In inverted flight a model helicopter's rotor pushes its mast down through the frame. This part stops it at the upper mast bearing.

- The mast is 10 mm, hardened and ground, with no flat or groove here.
- The bearing's upper face is the datum. Its inner ring reaches 12.9 mm in diameter; the outer ring starts at 13.3 mm and stands still.
- Axial load: about 150 N, at 1,600 rpm.
- The swashplate comes down to 8 mm above the datum.
- It must be set against the bearing at assembly, to take up end play, and come off again for service.
- Annual need: 1,000.

End play is taken up by sliding the part down the mast and locking it there, so I make it a collar with one M3 set screw. It is turned from 6061-T6 bar and reamed to 10.02 mm, a close sliding fit that keeps it square.

A nose 12.5 mm across and 1 mm high touches only the bearing's inner ring. Above it the body is 18 mm across, clear of the ring that stands still. That diameter leaves 4 mm of wall, eight turns of M3 thread.

The height is 7 mm, within the 8 mm below the swashplate. The screw lies 4 mm up, in the middle of the thick part.

The mast is hard and has no flat, so the screw holds by friction alone. The 150 N has to be proved by a push test, with thread locker on the screw.

The model, in CadQuery:

```python
"""Mast collar."""

import cadquery as cq

EDGE = 0.3  # lead-in chamfers
SPIGOT_EDGE = 0.2
MAST_D = 10
MAST_FIT = MAST_D + 0.02
COLLAR_L = 7
COLLAR_D = 18
SPIGOT_D = 12.5
SPIGOT_L = 1
SCREW_D = 3
SCREW_Z = 4
SCREW_DEPTH = 4

spigot = cq.Workplane("XY").circle(SPIGOT_D / 2).extrude(SPIGOT_L)

piece = (
    cq.Workplane("XY", origin=(0, 0, SPIGOT_L))
    .circle(COLLAR_D / 2)
    .extrude(COLLAR_L - SPIGOT_L)
    .faces("<Z").edges().chamfer(EDGE)
    .union(spigot)
)

# mast bore, with both ends chamfered inside and out
piece = piece.cut(cq.Workplane("XY").circle(MAST_FIT / 2).extrude(COLLAR_L))
piece = piece.faces(">Z").edges().chamfer(EDGE)
piece = piece.faces("<Z").edges().chamfer(SPIGOT_EDGE)

# tapped hole through one wall
screw_hole = (
    cq.Workplane("XZ", origin=(0, -COLLAR_D / 2 - 0.3, SCREW_Z))
    .circle(SCREW_D / 2)
    .extrude(-(SCREW_DEPTH + 0.6))
)

result = piece.cut(screw_hole)
```
